A drone catapult has a 16 mm rubber cord along the outside of its rail, and when the cord goes slack its lower run must not swing away sideways. We need a keeper that stands outside it. Take the midpoint between two M5 screws as datum, x aft and y up; the screws are at y = ±8, on 10 mm spacers whose ends are the mounting plane. The tight cord runs lengthwise at y = -56, its centre 19 mm inside that plane, and sags lower when slack. A sliding yoke passes 4 mm inside the plane between y = -36 and -81, and a crossbar passes above y = 24. Allow a 50 N sideways knock at the lower end, in rain and grit. 60 a year.

Nothing may reach inward past the mounting plane, because the yoke passes 4 mm behind it, so a flat plate does the job. I laser-cut it from 4 mm 6061-T6 and anodise it.

The top is a 20 mm wide pad round the two 5.5 mm screw holes. It ends at y = 18, which leaves 6 mm under the crossbar. From there an arm of the same width runs down across the tight cord to a disc 48 mm in diameter, centred at x = -28, y = -82. The disc reaches down to y = -106, so it still backs the cord when it sags, and its round edge has no corner to catch the cord.

At worst the 50 N knock hits the disc's lower edge, 102 mm from the lower screw. That is 5,100 N·mm on the 14.5 mm left beside the hole: 14.5 × 4² / 6 = 39 mm³ gives about 131 MPa, half the alloy's yield of about 270.

The model, in CadQuery:

```python
"""Front cord keeper."""

import math

import cadquery as cq

PORT, STARBOARD = -1, 1
SIDES = (PORT, STARBOARD)
CLEAR = {2.2: 2.5, 2.5: 2.9, 3: 3.4, 4: 4.5, 5: 5.5, 6: 6.6, 8: 9}  # ISO 273 medium
JOINT_ROW = 8
KEEPER_THICK = 4
KEEPER_WIDTH = 20
KEEPERS = {"front": (1, 0, -28, -82, 24), "rear": (2, 2, 80, -55, 26)}  # joint, screw column, the paddle's offset, drop and radius
which = "front"

_, _, offset, drop, radius = KEEPERS[which]
arm_length = math.hypot(offset, drop + JOINT_ROW)
arm_angle = math.degrees(math.atan2(drop + JOINT_ROW, offset))

arm = (
    cq.Workplane("XY")
    .center(offset / 2, (drop - JOINT_ROW) / 2)
    .slot2D(arm_length + KEEPER_WIDTH, KEEPER_WIDTH, arm_angle)
    .extrude(KEEPER_THICK)
)
paddle = cq.Workplane("XY").center(offset, drop).circle(radius).extrude(KEEPER_THICK)

keeper = (
    cq.Workplane("XY")
    .slot2D(2 * JOINT_ROW + KEEPER_WIDTH, KEEPER_WIDTH, 90)
    .extrude(KEEPER_THICK)
    .union(arm)
    .union(paddle)
    .faces(">Z")
    .workplane(origin=(0, 0, KEEPER_THICK))
    .pushPoints([(0, side * JOINT_ROW) for side in SIDES])
    .hole(CLEAR[5])
)

result = keeper
```
